The suction mouths of our pool robot are narrower than its body. Four identical sweepers under the tray are to lead dirt inward to them as it drives; design one.

Datum is the centre of its boss on the tray's flat underside, which is 15 mm above the pool floor. The boss is 8 x 6 mm with 2 mm corners, 3 mm high, and has a pilot for a 3.5 mm screw. A washer 12 x 1 mm goes under the screw's head and stops on the boss.

Along the boss's long direction the sweeper should reach at least 45 mm inward and 55 mm outward. The outer end may stand clear of the body and will hit walls, drain covers and fingers.

The body sinks by up to 0.5 mm as its wheels take up their play. The sweeper must never rest on a flat floor, because the robot weighs only about 11 N in water. Sun, chlorine and sand; 120,000 a year.

Anything that sticks out past the body gets bent, so I mould it in soft TPE and let it give way.

The blade runs past the boss at 8.5 mm to one side, 50 mm inward and 62 mm outward. It hangs to 1.5 mm above the floor; after 0.5 mm of sinking there is still 1 mm. The lip is 1 mm thick and yields to an obstacle. The blade thickens upward to 4.2 mm near the boss, where it meets the tray and the bending is greatest. Toward both ends its upper edge drops, to 9 mm inside and 6 mm outside, so the tips are light and flexible.

A foot 3.5 mm thick fits round the boss. The boss isn't round, so it keeps the sweeper from turning, and one screw is enough. But the boss alone also takes the sweeper half a turn wrong: it then reaches only 50 mm outward, 5 mm too little, and its blade lies on the wrong side. So I ask the tray's designer for a stud beside each of the four bosses, 3 mm across and 3 mm high, 9 mm from the boss's centre on the side away from the blade. It clears the foot by 1 mm and keeps a reversed blade from seating: the blade stands 3 mm off the tray, where the fitter sees it. The boss is 3 mm high, so the washer squeezes the foot by 0.5 mm and then stops; the soft material isn't crushed.

The mould parts along the blade's upper edge, which keeps flash off the lip.

CAD program (CadQuery, mm):

```python
"""Whisker. A soft blade, about its hub. Its thin lip skims the floor, and leads the debris in to the end of a mouth.
The origin is on the boss's axis at the pool floor, 15 under the datum on the tray; x points outward, z up."""

import cadquery as cq

DRAFT = 1
TRAY_Z = 15
WHISKER_HUB_Y, WHISKER_FOOT, WHISKER_LIP = 8.5, 11.5, (1.5, 0.5)  # the lip's height over the floor, before the wheels take up their play, and half width
WHISKER_KEY = (4, 3)
WHISKER_BLADE = [(-50, 9, 1.6), (-9, TRAY_Z, 2.1), (9, TRAY_Z, 2.1), (30, 9, 2), (62, 6, 2)]  # x, upper edge, half width


def wall(sketch, z0, z1, draft=DRAFT):
    """A drafted extrusion, true to its outline at z0 and narrower toward z1 (wider, if the draft is negative)."""
    return cq.Workplane("XY", origin=(0, 0, z0)).placeSketch(sketch).extrude(z1 - z0, taper=draft)


WHISKER_BOSS = cq.Sketch().rect(2 * WHISKER_KEY[0], 2 * WHISKER_KEY[1]).vertices().fillet(2)

(low, lip), y = WHISKER_LIP, -WHISKER_HUB_Y


def section(x, top, half):
    corners = [(x, y - lip, low), (x, y + lip, low), (x, y + half, top), (x, y - half, top)]
    return cq.Wire.makePolygon([cq.Vector(*p) for p in corners], close=True)


blade = cq.Solid.makeLoft([section(*row) for row in WHISKER_BLADE], True)
foot = cq.Sketch().polygon([(-8, y), (8, y), (7, 6.5), (-7, 6.5), (-8, y)]).vertices(">Y").fillet(5)

whisker = (
    cq.Workplane(obj=blade)
    .union(wall(foot, TRAY_Z, WHISKER_FOOT))  # foot; it ends 1 short of the tray's stud, which is centred on y = 9
    .cut(wall(WHISKER_BOSS, TRAY_Z, WHISKER_FOOT, -DRAFT))
)

result = whisker
```
